We need the link between the fixed base and the shoulder of a 50 kg robot arm, 120 a year. The datum is the turn axis at the arm's foot: x forward, y left, z up.

- Turn reducer: flange 347 seats from below at z 175, pilot 310 x 20, twelve M10 on 328.
- Turn motor: shaft down, flange at z 305, axis 150 from the turn axis at 120°; pilot 114.3, four M12 on 200. Its pinion meets a 237.5 gear that reaches z 262.
- Shoulder axis: level, at x 145, z 540. The reducer's flange, 295, seats from the right at y -55; pilot 255 x 20, sixteen M10 on 276; behind the pilot it is 245 across, and its rear end lies at y 8.
- Shoulder motor: from the left, flange at y 45, same pilot and screws.
- Stops: one M20 from below at x 207; three M16 from the right, 192 from the shoulder axis at 245 to 264°.
- A fixed 80 tube with cables rises on the turn axis to z 288, with a 100 x 10 seal. The cables leave upward through a split gland of 92, from z 291 to 301. A clamp on an M8 post holds the arm's harness on top of the table, 123 from the turn axis at 217.5°.

The lower arm sweeps past at y -105. Peaks are 4,900 N m at the turn and 8,390 at the shoulder. Splash outside, grease inside.

Two reducers and two motors must keep their places to each other under 8,390 N m, so I make one stiff casting and mill every seat in it. Ductile iron suits this: the mass sits near the turn axis, where it costs little torque. At 120 a year a sand casting with two cores pays; one core forms the gear room, the other the shoulder's pocket.

The round table has a radius of 196, with a lobe for the offset motor. Its gear room ends at z 271, 9 above the gear, which leaves 34 of metal under the turn motor's flange. Only in the neck does the room run on, up to z 370. The shoulder motor has a 32 wall, which stops 5 behind the reducer. Behind the pilot, a pocket left as cast would leave only 1.1 round the reducer's 245 body, and a sand core can stray by more. So the 255.1 bore runs on to y 9, 1 past the reducer's rear end, and leaves 5 all round.

The side face lies at y -102, 3 clear of the lower arm. Round the shoulder flange about 14 of wall remains. At peak, each shoulder screw carries 8,390 / 0.138 / 16 = 3.8 kN in shear, which the friction of a tight class 12.9 M10 holds. Its thread is 24 deep in the iron.

The model, in FreeCAD:

```python
"""Turning head."""

import math
import FreeCAD as App
import Part
from FreeCAD import Vector

X, Y, Z = Vector(1, 0, 0), Vector(0, 1, 0), Vector(0, 0, 1)
# Seats are (at, steps), a stepped bore: (diameter, depth) from the mouth down
# Holes are (at, spots, size, depth, kind, sunk), kind: tapped, tapped through, blind
PITCH = {3: 0.5, 4: 0.7, 5: 0.8, 6: 1.0, 8: 1.25, 10: 1.5, 12: 1.75, 16: 2.0, 20: 2.5}
TAP_DRILL = {3: 2.5, 4: 3.3, 5: 4.2, 6: 5.0, 8: 6.8, 10: 8.5, 12: 10.2, 16: 14.0, 20: 17.5}
COUNTERBORE = {5: 10, 6: 11, 8: 15, 10: 18, 12: 20, 16: 26, 20: 40}
DRILL_POINT, JIG_DRILL_POINT = 140, 118
LEAD_IN = 0.8  # chamfer at the mouth of every seat
PLAY, WIDE_PLAY = 0.04, 0.1  # a spigot stands this much under its bore; the second on the widest seats
STOCK = 3  # machining stock on castings
DRAFT = 1.1


def face(origin, out, along):
    return App.Placement(Vector(*origin), App.Rotation(along, out.cross(along), out, "ZXY"))


def polar(radius, angle):
    return radius * math.cos(math.radians(angle)), radius * math.sin(math.radians(angle))


def ring(circle, count):
    """A bolt circle; it straddles the x axis."""
    return [polar(circle / 2, 180 / count + k * 360 / count) for k in range(count)]


def home_mark(spot, out):
    """A drilled dot. Two face each other across each joint when it stands at zero; the encoder gives the angle within that motor turn."""
    return face(Vector(*spot) + out, out, Z), [(0, 0)], 4, 2.5, "blind"


SHOULDER_X, SHOULDER_Z = 145, 540
JOINT_Y = -110  # the output faces of the shoulder and elbow reducers
LARGE_PILOT, LARGE_CIRCLE, LARGE_SCREW = 114.3, 200, 12
# size 200C, hollow
TURN_UNIT_SEAT, TURN_UNIT_CIRCLE, TURN_UNIT_COUNT, TURN_UNIT_SCREW, TURN_UNIT_PILOT = 60, 328, 12, 10, 310
# size 380N
SHOULDER_UNIT_FLANGE_D, SHOULDER_UNIT_SEAT, SHOULDER_UNIT_PILOT, SHOULDER_UNIT_LENGTH = 295, 55, 255, 118
SHOULDER_UNIT_CIRCLE, SHOULDER_UNIT_COUNT, SHOULDER_UNIT_SCREW = 276, 16, 10
CYCLOID_PILOT_L = 20
TUBE_SEAL_D, TUBE_SEAL_WIDTH = 100, 10
TURN_SEAT_Z = 115
CABLE_TUBE_TOP = 288
TURN_DOG_R = 207
GLAND_D, GLAND_Z, GLAND_L = 92, CABLE_TUBE_TOP + 3, 10
TABLE_R, TABLE_LOBE_R, TABLE_EDGE_R = 196, 117, 24
TABLE_Z, TABLE_CEILING, TURN_MOTOR_Z, TABLE_TOP = TURN_SEAT_Z + TURN_UNIT_SEAT, 271, 305, 314
TURN_MODULE, TURN_PINION_Z, TURN_GEAR_Z = 2.5, 27, 93
TURN_MOTOR_ANGLE = 120
TURN_MOTOR_XY = polar(TURN_MODULE * (TURN_PINION_Z + TURN_GEAR_Z) / 2, TURN_MOTOR_ANGLE)
PINION_ROOM_R, PINION_ROOM_Z, TUBE_HOLE = 78, 214, 88
HOUSING_GAP = 8  # from a reducer's output face to the face of its housing
SHOULDER_R, SHOULDER_BOSS_R, SHOULDER_MOTOR_Y, SHOULDER_WALL, SHOULDER_BACK_Y = 163, 136, 45, 32, 16
NECK_ROOM, NECK_ROOM_Y = [(72, 262), (140, 262), (146, 312, 20), (190, 370, 12), (66, 370, 12)], (-66, -8)
NECK = [(50, 285), (160, 285), (186, 330, 50), (262, 440), (8, 470), (50, 345, 50)]
NECK_BLEND_R = 40  # between the neck and the round housing
SHOULDER_AT = face((SHOULDER_X, JOINT_Y, SHOULDER_Z), -Y, X)
LUG_X, LUG_W, LUG_H = TURN_DOG_R + 25, 56, 50
HEAD_DOG_HOLE = (face((TURN_DOG_R, 0, TABLE_Z), -Z, X), [(0, 0)], 20, 34, "tapped")
HEAD_MARKS = [home_mark((-TABLE_R, 0, TABLE_Z + 10), -X), home_mark((SHOULDER_X - SHOULDER_R, JOINT_Y + 16, SHOULDER_Z), -X)]
HEAD_TURN_SEAT = (face((0, 0, TABLE_Z), -Z, X), [(TURN_UNIT_PILOT + WIDE_PLAY, CYCLOID_PILOT_L + 2)])
HEAD_TURN_HOLES = (HEAD_TURN_SEAT[0], ring(TURN_UNIT_CIRCLE, TURN_UNIT_COUNT), TURN_UNIT_SCREW, 24, "tapped")
HEAD_SEAL_SEAT = (face((0, 0, TABLE_CEILING), -Z, X), [(TUBE_SEAL_D, TUBE_SEAL_WIDTH + 2), (GLAND_D, GLAND_Z + GLAND_L - TABLE_CEILING)])
HEAD_TURN_PAD = face((*TURN_MOTOR_XY, TURN_MOTOR_Z), Z, Vector(*polar(1, TURN_MOTOR_ANGLE + 180), 0))
HEAD_TURN_PILOT = (HEAD_TURN_PAD, [(LARGE_PILOT + PLAY, TURN_MOTOR_Z - TABLE_CEILING + 1)])
HEAD_TURN_MOTOR_HOLES = (HEAD_TURN_PAD, ring(LARGE_CIRCLE, 4), LARGE_SCREW, 21, "tapped")
HEAD_SIDE = face((SHOULDER_X, JOINT_Y + HOUSING_GAP, SHOULDER_Z), -Y, X)
HEAD_SHOULDER_SEAT = (HEAD_SIDE, [(SHOULDER_UNIT_FLANGE_D + 2, SHOULDER_UNIT_SEAT - HOUSING_GAP), (SHOULDER_UNIT_PILOT + WIDE_PLAY, SHOULDER_UNIT_LENGTH - HOUSING_GAP + 1)])  # the pilot's bore runs on past the reducer's rear end, clear of the cast wall
HEAD_SHOULDER_HOLES = (face((SHOULDER_X, JOINT_Y + SHOULDER_UNIT_SEAT, SHOULDER_Z), -Y, X), ring(SHOULDER_UNIT_CIRCLE, SHOULDER_UNIT_COUNT), SHOULDER_UNIT_SCREW, 24, "tapped")
HEAD_SHOULDER_PAD = face((SHOULDER_X, SHOULDER_MOTOR_Y, SHOULDER_Z), Y, -X)
HEAD_SHOULDER_PILOT = (HEAD_SHOULDER_PAD, [(LARGE_PILOT + PLAY, SHOULDER_WALL + 1)])
HEAD_SHOULDER_MOTOR_HOLES = (HEAD_SHOULDER_PAD, ring(LARGE_CIRCLE, 4), LARGE_SCREW, 21, "tapped")
HEAD_SHOULDER_NIPPLE = (HEAD_SHOULDER_PAD, [(0, 108), (0, -108)], 8, SHOULDER_WALL, "tapped through")
HEAD_TURN_NIPPLE = (face((0, 0, TABLE_TOP), Z, X), [(-120, -40)], 8, TABLE_TOP - TABLE_CEILING, "tapped through", 3)
HARNESS_ANGLE = 217.5
HARNESS_CLAMP_R = 123
HEAD_CLAMP_HOLE = (face((0, 0, TABLE_TOP), Z, X), [polar(HARNESS_CLAMP_R, HARNESS_ANGLE)], 8, 16, "tapped", 3)
STOP_R = 192
HEAD_STOP_HOLES = (HEAD_SIDE, [polar(STOP_R, a) for a in (245, 254.5, 264)], 16, 24, "tapped")


def trace(corners):
    """A closed wire round the corners, each one point or the three points of an arc."""
    edges = []
    for k, corner in enumerate(corners):
        if len(corner) == 3:
            edges.append(Part.Arc(*corner).toShape())
        start, end = corner[-1], corners[(k + 1) % len(corners)][0]
        if (end - start).Length > 1e-6:
            edges.append(Part.LineSegment(start, end).toShape())
    return Part.Wire(edges)


def outward(p, q):
    """The normal of a side of an anticlockwise outline of (x, z)."""
    return Vector(q[1] - p[1], 0, p[0] - q[0]).normalize()


def inset_corners(points, y, inset):
    corners = []
    for k, p in enumerate(points):
        n1, n2 = outward(points[k - 1], p), outward(p, points[(k + 1) % len(points)])
        mitre = (n1 + n2) * (1 / (1 + n1.dot(n2)))
        at = Vector(p[0], y, p[1])
        if len(p) > 2:
            turn = -1 if n1.cross(n2).y > 0 else 1  # 1 where the corner stands out
            centre = at - mitre * (turn * p[2])
            r = turn * (p[2] - turn * inset)
            corners.append([centre + n1 * r, centre + (n1 + n2).normalize() * r, centre + n2 * r])
        else:
            corners.append([at - mitre * inset])
    return corners


def outline(points, y=0, inset=0):
    """A polygon of (x, z); a third number rounds that corner."""
    return trace(inset_corners(points, y, inset))


def round_about(circles, z):
    """The taut outline round circles (x, y, radius), listed anticlockwise."""
    normals = [math.degrees(math.atan2(b[1] - a[1], b[0] - a[0]) - math.acos((a[2] - b[2]) / math.dist(a[:2], b[:2]))) for a, b in zip(circles, circles[1:] + circles[:1])]
    corners = []
    for k, c in enumerate(circles):
        start, end = normals[k - 1], normals[k]
        angles = (start, start + (end - start) % 360 / 2, end)
        corners.append([Vector(c[0], c[1], z) + Vector(*polar(c[2], a), 0) for a in angles])
    return trace(corners)


def tower_outline(y, inset):
    """The neck, blended into the round shoulder housing."""
    centre = Vector(SHOULDER_X, y, SHOULDER_Z)
    r = NECK_BLEND_R + inset
    blends = []
    for p, n in ((NECK[2], outward(NECK[2], NECK[3])), (NECK[5], outward(NECK[4], NECK[5]))):
        up = Vector(-n.z, 0, n.x)
        if up.z < 0:
            up = -up
        away = (centre - Vector(p[0], y, p[1]) - n * NECK_BLEND_R).dot(n)
        hub = centre - n * away - up * math.sqrt((SHOULDER_R + 2 + NECK_BLEND_R) ** 2 - away ** 2)
        inward = (centre - hub).normalize()
        blends.append([hub - n * r, hub + (inward - n).normalize() * r, hub + inward * r])
    right, left = blends
    crown = [right[2], centre + Z * (SHOULDER_R + 2 - inset), left[2]]
    corners = inset_corners(NECK, y, inset)
    return trace(corners[:3] + [right, crown, left[::-1]] + corners[5:])


def spin(points, at=App.Placement()):
    """Revolves an outline of (radius, height) about the plane's z."""
    return Part.Face(outline(points)).revolve(Vector(0, 0, 0), Z, 360).transformed(at.toMatrix())


def drafted(profile, low, high):
    """A cast body on both sides of its parting plane."""
    return Part.makeLoft([profile(y, abs(y) * math.tan(math.radians(DRAFT))) for y in (low, 0, high)], True, True)


def roof(low, high, reach=400):
    """A body from low to high, with draft away from the parting, which is y = 0."""
    lean = reach * math.tan(math.radians(DRAFT))
    points = [(low, 0), (low + lean, -reach), (high - lean, -reach), (high, 0), (high - lean, reach), (low + lean, reach), (low, 0)]
    return Part.Face(Part.makePolygon([Vector(-2 * reach, y, z) for z, y in points])).extrude(X * (4 * reach))


def machine_face(at, d):
    return Part.makeCylinder(d / 2, 4 * STOCK, at.Base, at.Rotation.multVec(Z))


def bore(at, steps):
    points, top = [(0, 0)], 0
    for d, depth in steps:
        points += [(d / 2 + LEAD_IN, -top), (d / 2, -top - LEAD_IN), (d / 2, -depth)]
        top = depth
    return spin(points + [(0, -top)], at)


def drill(at, spots, size, depth, kind, sunk=0):
    """Threads stand at their major diameter."""
    mouth = size / 2
    if sunk:
        points = [(0, STOCK), (COUNTERBORE[size] / 2, STOCK), (COUNTERBORE[size] / 2, -sunk), (mouth, -sunk)]
    else:
        points = [(0, 0), (mouth, 0)]
    if kind == "tapped":
        r, end = TAP_DRILL[size] / 2, depth + 3 * PITCH[size]  # three pitches past a blind thread
        points += [(mouth, -depth), (r, -depth), (r, -end), (0, -end - r / math.tan(math.radians(DRILL_POINT / 2)))]
    elif kind == "tapped through":
        points += [(mouth, -depth - STOCK), (0, -depth - STOCK)]
    else:
        points += [(mouth, -depth), (0, -depth - mouth / math.tan(math.radians(JIG_DRILL_POINT / 2)))]
    return [spin(points, at * App.Placement(Vector(*spot, 0), App.Rotation())) for spot in spots]


def head_outside():
    side, pad = JOINT_Y + HOUSING_GAP - STOCK, SHOULDER_MOTOR_Y + STOCK
    table = Part.Face(round_about([(0, 0, TABLE_R), (*TURN_MOTOR_XY, TABLE_LOBE_R)], TABLE_Z - 12)).extrude(Z * (TABLE_TOP - TABLE_Z + 13))
    table = table.makeFillet(TABLE_EDGE_R, [e for e in table.Edges if e.CenterOfMass.z > TABLE_TOP + 0.9])
    table = table.common(roof(TABLE_Z - 5.9, TABLE_TOP))
    tower = drafted(tower_outline, side, SHOULDER_BACK_Y)
    tower = tower.makeFillet(10, [e for e in tower.Edges if e.CenterOfMass.y > SHOULDER_BACK_Y - 0.1])
    boss = spin([(0, 0), (SHOULDER_BOSS_R + 12, 0), (SHOULDER_BOSS_R + 11, SHOULDER_BACK_Y - 1), (SHOULDER_BOSS_R, SHOULDER_BACK_Y + 6, 8), (SHOULDER_BOSS_R - 4, pad), (0, pad)], face((SHOULDER_X, 0, SHOULDER_Z), Y, Z))
    lug_points = [(TABLE_R - 16, TABLE_Z - STOCK), (LUG_X, TABLE_Z - STOCK), (LUG_X, TABLE_Z + LUG_H, 8), (TABLE_R - 16, TABLE_Z + LUG_H + 12)]
    lug = drafted(lambda y, inset: outline(lug_points, y, inset), -LUG_W / 2, LUG_W / 2)
    return tower.fuse(boss).fuse(table).fuse(lug).removeSplitter()


def head_turn_room():
    r = TURN_UNIT_PILOT / 2 - STOCK
    return [
        spin([(0, TABLE_Z - 12), (r, TABLE_Z - 12), (r, TABLE_CEILING, 8), (TUBE_HOLE / 2, TABLE_CEILING), (TUBE_HOLE / 2, TABLE_TOP + 2), (0, TABLE_TOP + 2)]),
        spin([(0, PINION_ROOM_Z), (PINION_ROOM_R, PINION_ROOM_Z, 8), (PINION_ROOM_R, TABLE_CEILING, 6), (0, TABLE_CEILING)], face((*TURN_MOTOR_XY, 0), Z, X)),
        Part.Face(outline(NECK_ROOM, NECK_ROOM_Y[0])).extrude(Y * (NECK_ROOM_Y[1] - NECK_ROOM_Y[0])),
    ]


def head_shoulder_room():
    """The cast pocket for a cycloidal reducer, with stock on its seat and pilot."""
    mouth, floor = STOCK - HOUSING_GAP, SHOULDER_MOTOR_Y - SHOULDER_WALL - JOINT_Y
    flange_r, pilot_r, seat = SHOULDER_UNIT_FLANGE_D / 2, SHOULDER_UNIT_PILOT / 2, STOCK - SHOULDER_UNIT_SEAT
    return spin([(0, mouth), (flange_r - 2, mouth), (flange_r - 3.5, seat, 3), (pilot_r - 2.2, seat), (pilot_r - 4, -floor, 4), (0, -floor)], SHOULDER_AT)


head = head_outside()
cuts = head_turn_room() + [head_shoulder_room()]
cuts += [
    Part.makeBox(TABLE_R + LUG_X + 4, TURN_MOTOR_XY[1] + TABLE_LOBE_R + TABLE_R + 4, 4 * STOCK, Vector(-TABLE_R - 2, -TABLE_R - 2, TABLE_Z - 4 * STOCK)),
    machine_face(HEAD_TURN_PAD, 2 * TABLE_LOBE_R + 2),
    machine_face(HEAD_SIDE, 2 * (SHOULDER_Z - TABLE_TOP - 4)),
    machine_face(HEAD_SHOULDER_PAD, 2 * SHOULDER_BOSS_R),
]
for seat in (HEAD_TURN_SEAT, HEAD_SEAL_SEAT, HEAD_TURN_PILOT, HEAD_SHOULDER_SEAT, HEAD_SHOULDER_PILOT):
    cuts.append(bore(*seat))
for holes in (HEAD_TURN_HOLES, HEAD_TURN_MOTOR_HOLES, HEAD_TURN_NIPPLE, HEAD_CLAMP_HOLE, HEAD_SHOULDER_HOLES, HEAD_STOP_HOLES, HEAD_SHOULDER_MOTOR_HOLES, HEAD_SHOULDER_NIPPLE, HEAD_DOG_HOLE, *HEAD_MARKS):
    cuts += drill(*holes)
for cutter in cuts:
    head = head.cut(cutter)

result = head.removeSplitter()
Part.show(result)
```
